Upper housing of a model-aircraft servo. It closes the gear chamber, holds the output shaft's upper bearing and fixes the servo to the airframe. Heights are from the servo's base, x from the output axis.

- Joins the case below at 16.6 mm; outline 36 x 15 mm, x = -11 to 25
- Two 1.6 mm pegs, 3 mm high, at (-9.35, -3.2) and (23.35, 3.2)
- Four 1.6 mm thread-forming screws from below at x = -9.35 and 23.35, y = ±5.85, tips at 23
- Bearing 6 x 10 x 2.5 mm, underside at 25.4
- Gear pins, 1.4 mm, at x = 9.2 and 16.2, tops at 27.8; their gears end at 25.2
- Output wheel, 12.88 mm across, at 19.7 to 22.7; on it a 24° tab of 6.3 mm radius, up to 25, to be stopped 100° either side of -x
- Airframe: cut-out 36.5 x 15.5 mm; four 4.5 mm grommet holes on 43 x 7.5 mm, centred at x = 7
- Stall torque 0.43 N m
- On the roof: a 1.8 mm O-ring, squeezed by a hub whose underside is at 30.5
- Quantity: 30,000 a year

The output wheel nearly fills the width: 12.88 mm in a 15 mm case. The walls are 1 mm and are hollowed to about 0.8 mm beside it, which leaves some 0.2 mm of running room.

I mould the piece in PA6-GF30, with tabs 2.2 mm thick whose grommet holes open to the ends. The bearing seat is reamed to 9.97 mm, a 0.03 mm press. The seats for pins and pegs are reamed in a jig centred on it, so the upper pin ends line up with the shaft.

The bearing's boss has a 1.1 mm wall and is tied to both side walls by a 7 mm web. The pin bosses have ribs to the walls as well, since they carry tooth forces.

Two lugs stop the tab, their faces parallel to its sides at each end. At stall one bears 0.43 N m / 5.7 mm = 75 N on 1.2 x 2 mm, or 31 MPa. The screws get 4.8 mm of thread, three diameters.

The part in CadQuery (millimetres):

```python
"""Top case."""

import math
import cadquery as cq

PLAY = 0.1  # beside each moulded face
LEAD_IN = 0.3
SLIP = 0.02
PIN_SLIP = 0.01
RING_PRESS = 0.03
CASE_L, CASE_W, CORNER_R = 36, 15, 1
WALL = 1
DRAFT, BOSS_DRAFT = 0.5, 1
LEAD_END = -11
FAR_END = LEAD_END + CASE_L
MID_X = LEAD_END + CASE_L / 2
DECK = 16.6
SHOULDER = 25.2
EAVES = 28.2
ROOF = 28.9
SLOPE_END, STEP_X, STEP_H = -3.2, 17, 0.6  # outline of the side walls
SLOPE_BLEND, STEP_LEAN = 6, 20  # radius where the slope meets the eaves; the step's degrees from upright
EDGE_R, RIDGE_R = 0.3, 0.15
RIDGE_W, RIDGE_FROM, RIDGE_TO = 13, -6.7, 21.2  # the raised middle of the roof
RIDGE_LEANS = 26, 33  # its ends, degrees from upright
FRAME_FROM, FRAME_TO, FRAME_H, FRAME_RIM, FRAME_DEPTH = 9.7, 18.5, 0.4, 0.5, 0.3  # round the roof label
TAB_Z, TAB_T, TAB_W, TAB_SPAN = 19.4, 2.2, 14.8, 49
MOUNT_PITCH, MOUNT_D, MOUNT_MOUTH = (43, 7.5), 4.5, 2.7  # takes mini servo grommets
RIB = 0.9
BOSS_WALL, BOSS_TIE = 1.1, 7  # wall round the bearing; width of the web that ties the bearing's boss
SCREW_D = 1.6
SCREW_L = 22
SCREW_INSET, SCREW_CLEAR, SCREW_PILOT = 1.65, 1.8, 1.35
SCREW_POST_R = 1.65
NOTCH_H = 1
PILOT_END = NOTCH_H + SCREW_L + 0.6
CORNERS = [(MID_X + i * (CASE_L / 2 - SCREW_INSET), k * (CASE_W / 2 - SCREW_INSET)) for i in (-1, 1) for k in (-1, 1)]
PEG_D, PEG_H, PEG_TO_SCREW = 1.6, 3, 2.65
PEG_SEAT_D, PEG_SEAT_L = PEG_D + SLIP, PEG_H + 0.5
PEGS = [(x, y - math.copysign(PEG_TO_SCREW, y)) for x, y in (CORNERS[0], CORNERS[-1])]
SHIFT = 0.4
# Gears, as (module, count, shift)
MOTOR_PINION, WHEEL_1 = (0.2, 10, SHIFT), (0.2, 60, -SHIFT)
PINION_3, OUTPUT_WHEEL = (0.4, 15, SHIFT), (0.4, 31, -SHIFT)
MIDDLE_X = PINION_3[0] * (PINION_3[1] + OUTPUT_WHEEL[1]) / 2
MOTOR_X = MIDDLE_X + WHEEL_1[0] * (MOTOR_PINION[1] + WHEEL_1[1]) / 2
PIN_D = 1.4
PIN_TOP = 27.8
PIN_BORE = PIN_D + PIN_SLIP  # in the roof and the gears, whose bores are too small to grind and are reamed before a vacuum hardening
PIN_SEAT_TOP = PIN_TOP + 3 * PLAY
PIN_BOSS_D = 3.4
END_FLOAT = 0.1  # the gears on each pin have three of these in all
TIP_ROOM = 0.25  # between the output wheel and the side walls
WHEEL_3_Z = 23
WHEEL_3_T = 2.2
TRAIN_TOP = WHEEL_3_Z + WHEEL_3_T
PIN_BOSS_Z = TRAIN_TOP + END_FLOAT
UPPER_BEARING = (6, 10, 2.5)
UPPER_BEARING_Z = ROOF - WALL - UPPER_BEARING[2]
RACE_T = 0.5
RACE_RELIEF = 0.2
ROOF_HOLE = 6.4
STOP_SPAN = 24
UPPER_SEAT_D = UPPER_BEARING[1] - RING_PRESS
LUG_L, LUG_Z = 2.4, 23
TRAVEL = 180
OVERTRAVEL = 10  # from each end of the commanded travel to its stop, and as much again to the potentiometer's own


def tan(degrees):
    return math.tan(math.radians(degrees))


def polar(radius, angle):
    return radius * math.cos(angle), radius * math.sin(angle)


def tip_d(teeth):
    module, count, shift = teeth
    return module * (count + 2 + 2 * shift)


def post(diameter, root, tip, x=0, y=0, draft=BOSS_DRAFT):
    """A drafted round boss or core pin, of this diameter at its root."""
    height = abs(tip - root)
    way = cq.Vector(0, 0, 1 if tip > root else -1)
    return cq.Workplane(obj=cq.Solid.makeCone(diameter / 2, diameter / 2 - height * tan(draft), height, cq.Vector(x, y, root), way))


def rib(length, width, root, tip, x=0, y=0, draft=DRAFT):
    """A drafted rectangular rib, of this size at its root."""
    less = 2 * abs(tip - root) * tan(draft)
    return (
        cq.Workplane("XY", origin=(x, y, root))
        .rect(length, width)
        .workplane(offset=tip - root)
        .rect(length - less, width - less)
        .loft(ruled=True)
    )


def lead_in(diameter, z, way, x=0, y=0, size=LEAD_IN):
    """The chamfer at the mouth of a hole that runs from z along way."""
    return post(diameter + 2 * size, z, z + way * size, x, y, 45)


def bores(diameter, z, depth, places):
    """Plain holes that run up from z."""
    return cq.Workplane("XY", origin=(0, 0, z)).pushPoints(places).circle(diameter / 2).extrude(depth)


def rounded(length, width, radius):
    return cq.Sketch().rect(length, width).vertices().fillet(radius)


def case_outline(z):
    return cq.Workplane("XY", origin=(MID_X, 0, z)).placeSketch(rounded(CASE_L, CASE_W, CORNER_R))


def room(mouth, height, pegs=()):
    """The inside of the walls, less the four screw posts; it opens toward the base. A post runs on round the peg beside it."""
    growth = height * tan(DRAFT)
    side = 2 * (SCREW_INSET + SCREW_POST_R + growth)
    inside = rib(CASE_L - 2 * WALL, CASE_W - 2 * WALL, mouth, mouth + height, MID_X)
    for x, y in CORNERS:
        has_peg = (x, y - math.copysign(PEG_TO_SCREW, y)) in pegs
        width = side + 2 * PEG_TO_SCREW if has_peg else side
        screw_post = (
            cq.Workplane("XY")
            .placeSketch(rounded(side, width, SCREW_POST_R + growth))
            .extrude(height, taper=DRAFT)
            .rotate((0, 0, 0), (1, 0, 0), 180)
            .translate((x + math.copysign(SCREW_INSET, x), math.copysign(CASE_W / 2, y), mouth + height))
        )
        inside = inside.cut(screw_post)
    return inside


def side_outline(drop=0):
    points = [
        (LEAD_END, DECK),
        (FAR_END, DECK),
        (FAR_END, SHOULDER - drop),
        (STEP_X - drop + STEP_H * tan(STEP_LEAN), EAVES - STEP_H - drop),
        (STEP_X - drop, EAVES - drop),
        (SLOPE_END, EAVES - drop),
        (LEAD_END, SHOULDER - drop),
    ]
    outline = (
        cq.Sketch()
        .polygon(points + points[:1])
        .vertices(cq.selectors.NearestToPointSelector((SLOPE_END, EAVES - drop, 0)))
        .fillet(SLOPE_BLEND)
    )
    return cq.Workplane("XZ", origin=(0, CASE_W, 0)).placeSketch(outline)


def ridge_outline(start, inset=0):
    height = ROOF - SHOULDER
    return (
        cq.Workplane("XZ", origin=(0, CASE_W, 0))
        .polyline([
            (start - height * tan(RIDGE_LEANS[0]) * (not inset), SHOULDER - inset),
            (RIDGE_TO - inset + height * tan(RIDGE_LEANS[1]), SHOULDER - inset),
            (RIDGE_TO - inset, ROOF - inset),
            (start, ROOF - inset),
        ])
        .close()
    )


def top_skin():
    """The outside of the top case."""
    skin = (
        case_outline(TAB_Z).extrude(ROOF - TAB_Z, taper=DRAFT)
        .union(case_outline(DECK).extrude(TAB_Z - DECK))
        .intersect(side_outline().extrude(2 * CASE_W))
    )
    skin = (
        skin.faces()
        .filter(lambda f: f.normalAt().z > 0.5)
        .edges()
        .filter(lambda e: abs(e.Center().y) > CASE_W / 2 - CORNER_R or e.Center().z < SHOULDER + EDGE_R)
        .fillet(EDGE_R)
    )
    # Ridge, with the frame of the roof label
    frame_x = (FRAME_FROM + FRAME_TO) / 2
    ridge = (
        ridge_outline(RIDGE_FROM).extrude(2 * CASE_W)
        .union(cq.Workplane("XY", origin=(frame_x, 0, ROOF)).rect(FRAME_TO - FRAME_FROM, CASE_W).extrude(FRAME_H))
        .intersect(rib(2 * CASE_L, RIDGE_W, SHOULDER, ROOF + FRAME_H, draft=BOSS_DRAFT))
    )
    ridge = (
        ridge.edges()
        .filter(
            lambda e: e.Center().z > SHOULDER + EDGE_R
            and not (e.Center().z < ROOF + PLAY and FRAME_FROM - PLAY < e.Center().x < FRAME_TO + PLAY)
        )
        .fillet(RIDGE_R)
    )
    label = (
        cq.Workplane("XY", origin=(frame_x, 0, ROOF + FRAME_H - FRAME_DEPTH))
        .rect(FRAME_TO - FRAME_FROM - 2 * FRAME_RIM, RIDGE_W - 2 * FRAME_RIM)
        .extrude(FRAME_DEPTH)
        .edges("|Z")
        .fillet(FRAME_RIM)
    )
    skin = skin.union(ridge).cut(label)
    # Mounting tabs
    tab_plane = cq.Workplane("XY", origin=(MID_X, 0, TAB_Z))
    holes = tab_plane.rarray(*MOUNT_PITCH, 2, 2).circle(MOUNT_D / 2).extrude(TAB_T)
    mouths = (
        cq.Workplane("XY", origin=(MID_X, 0, TAB_Z))
        .rarray(TAB_SPAN, MOUNT_PITCH[1], 2, 2)
        .rect(TAB_SPAN - MOUNT_PITCH[0], MOUNT_MOUTH)
        .extrude(TAB_T)
    )
    tabs = (
        cq.Workplane("XY", origin=(MID_X, 0, TAB_Z))
        .rect(TAB_SPAN, TAB_W)
        .extrude(TAB_T)
        .edges("|Z")
        .fillet(CORNER_R)
        .cut(holes)
        .cut(mouths)
    )
    tabs = (
        tabs.edges("|Z")
        .filter(
            lambda e: abs(e.Center().x - MID_X) > MOUNT_PITCH[0] / 2
            and abs(e.Center().y) < (MOUNT_PITCH[1] + MOUNT_D) / 2
        )
        .fillet(EDGE_R)
    )
    return skin.union(tabs)


def make_top_case():
    seat_top, relief = UPPER_BEARING_Z + UPPER_BEARING[2], UPPER_BEARING[0] + 3 * RACE_T
    stop_angle = math.radians(180 - TRAVEL / 2 - OVERTRAVEL - STOP_SPAN / 2)
    (lug_x, lug_y), (wall_x, wall_y) = polar(UPPER_BEARING[1] / 2 + PLAY, stop_angle), polar(CASE_W / 2, stop_angle)
    # Gear chamber, with its side walls hollowed at the output wheel
    under_ridge = ridge_outline(0, WALL).extrude(2 * CASE_W).intersect(
        rib(2 * (FAR_END - SCREW_INSET - SCREW_POST_R - WALL), RIDGE_W - 2 * WALL, SHOULDER - WALL, ROOF)
    )
    chamber = (
        room(DECK, ROOF - DECK, PEGS)
        .union(post(tip_d(OUTPUT_WHEEL) + 2 * TIP_ROOM, DECK, UPPER_BEARING_Z, draft=DRAFT))
        .intersect(side_outline(WALL).extrude(2 * CASE_W))
        .union(under_ridge)
    )
    # Bosses of the bearing and the pins, each tied to both walls
    chamber = chamber.cut(post(UPPER_BEARING[1] + 2 * BOSS_WALL, ROOF, UPPER_BEARING_Z))
    chamber = chamber.cut(rib(BOSS_TIE, 2 * CASE_W, ROOF, UPPER_BEARING_Z))
    for x in (MIDDLE_X, MOTOR_X):
        chamber = chamber.cut(post(PIN_BOSS_D, ROOF, PIN_BOSS_Z, x))
        chamber = chamber.cut(rib(RIB, 2 * CASE_W, ROOF, UPPER_BEARING_Z, x))
    # Stop lugs, whose faces lie flat on the tab of the output gear
    lug = (
        cq.Workplane("XY", origin=(0, 0, LUG_Z))
        .polyline([(lug_x, lug_y), (lug_x + LUG_L, lug_y), (lug_x + LUG_L, wall_y), (wall_x, wall_y)])
        .close()
        .extrude(ROOF - LUG_Z)
    )
    chamber = chamber.cut(lug).cut(lug.mirror("XZ"))
    top = top_skin().cut(chamber)
    # Reamed seat of the MR106 bearing, relieved for its inner ring
    half_section = [  # as (diameter, z)
        (0, UPPER_BEARING_Z),
        (UPPER_SEAT_D + LEAD_IN, UPPER_BEARING_Z),
        (UPPER_SEAT_D, UPPER_BEARING_Z + LEAD_IN),
        (UPPER_SEAT_D, seat_top),
        (relief, seat_top),
        (relief, seat_top + RACE_RELIEF),
        (ROOF_HOLE, seat_top + RACE_RELIEF),
        (ROOF_HOLE, ROOF),
        (0, ROOF),
    ]
    seat = cq.Workplane("XZ").polyline([(d / 2, z) for d, z in half_section]).close().revolve(360, (0, 0, 0), (0, 1, 0))
    top = top.cut(seat)
    # Reamed seats of the gear pins and the pegs, and pilots for the screws
    top = top.cut(bores(PIN_BORE, PIN_BOSS_Z, PIN_SEAT_TOP - PIN_BOSS_Z, [(MIDDLE_X, 0), (MOTOR_X, 0)]))
    for x in (MIDDLE_X, MOTOR_X):
        top = top.cut(lead_in(PIN_BORE, PIN_BOSS_Z, 1, x))
    top = top.cut(bores(SCREW_PILOT, DECK, PILOT_END - DECK, PEGS + CORNERS))
    top = top.cut(bores(PEG_SEAT_D, DECK, PEG_SEAT_L, PEGS))
    for x, y in PEGS:
        top = top.cut(lead_in(PEG_SEAT_D, DECK, 1, x, y))
    return top.cut(bores(SCREW_CLEAR, DECK, SCREW_D, CORNERS))


result = make_top_case()
```
